All controls of a bench pressure gauge mount on one upright panel, located here in mm from its centre, seen from the front. Side flanges behind it have M4 threads at (±197, ±58); a frame in front, 430 x 152 mm outside and 12 mm wide, hides its edge and has M3 threads at x = 0 and ±175, y = ±70; three valves pass M16 necks at (-165, -26), (-47, -26) and (165, -26); and a monitor gauge with a 60 mm body sits at (-106, 11), with three M4 screws from the front on a 77 mm circle, one at the top. At (60, 11) a volume adjuster clamps the panel between its nose and its barrel with three M4 screws on a 63 mm circle, one at the bottom; the nose's 50 mm spigot, 6 mm long, must reach through to centre the barrel, which hangs behind with about 3 kg, and 200 panels are needed a year.

The barrel's 3 kg hangs off the back, so the panel has to resist bending while staying thin enough for the spigot. I chose 3.04 mm 5052 aluminium, laser cut and powder coated. Against 1.52 mm steel it is (70 x 3.04³)/(210 x 1.52³) = 2.7 times as stiff, and it weighs 8.2 instead of 11.9 kg/m². It leaves 2.96 mm of the spigot to enter the barrel.

The outline is 422 x 150 mm, so the frame covers its edge by 4 mm at the sides and 1 mm above and below.

Every opening is cut in one laser setting, which keeps the controls in place relative to each other: 16.5 mm for the valve necks, 61 mm for the monitor gauge and 50.5 mm for the spigot. M4 screws pass 4.5 mm holes and the frame's M3 screws 3.4 mm holes. The monitor gauge's screws need threads in the panel, where 3.04 mm would give only four turns in soft metal; three 5.4 mm holes take clinched nuts instead.

The part in OpenSCAD (millimetres):

```openscad
// Front panel.

$fn = 180;

// clearance holes
CLEAR_3 = 3.4;
CLEAR_4 = 4.5;
CLEAR_16 = 16.5;

CASE_W = 430;
CASE_H = 152;
PANEL_T = 3.04;
PANEL_R = 3;
FIX_X = 197;  // case screws, from the middle
FIX_Z = 58;
CORNERS = [for (x = [-FIX_X, FIX_X], z = [-FIX_Z, FIX_Z]) [x, z]];
CLINCH_HOLE = 5.4;
BEZEL_SCREWS = [for (x = [-175, 0, 175]) [x, CASE_H / 2 - 6]];
VALVES = [[-165, -26], [-47, -26], [165, -26]];  // pressure, vacuum, vent
DIAL_AT = [-106, 11];
DIAL_D = 60;
DIAL_PCD = 77;
ADJUSTER_AT = [60, 11];
ADJUSTER_PCD = 63;
BARREL_BORE = 50;

function circle_of(pcd, count, first) =
    [for (i = [0 : count - 1]) let (a = first + i * 360 / count) pcd / 2 * [cos(a), sin(a)]];

DIAL_SCREWS = circle_of(DIAL_PCD, 3, 90);
NOSE_SCREWS = circle_of(ADJUSTER_PCD, 3, 30);

// Round holes in a sketch.
module holes(d, places) {
    for (p = places)
        translate(p) circle(d = d);
}

module panel() {
    translate([0, 0, -PANEL_T])
        linear_extrude(height = PANEL_T)
            difference() {
                offset(r = PANEL_R)
                    square([CASE_W - 8 - 2 * PANEL_R, CASE_H - 2 - 2 * PANEL_R], center = true);
                holes(CLEAR_4, CORNERS);
                holes(CLEAR_3, [for (p = BEZEL_SCREWS, s = [1, -1]) [p[0], s * p[1]]]);
                holes(CLEAR_16, VALVES);
                holes(DIAL_D + 1, [DIAL_AT]);
                holes(BARREL_BORE + 0.5, [ADJUSTER_AT]);
                translate(DIAL_AT) holes(CLINCH_HOLE, DIAL_SCREWS);
                translate(ADJUSTER_AT) holes(CLEAR_4, NOSE_SCREWS);
            }
}

panel();
```
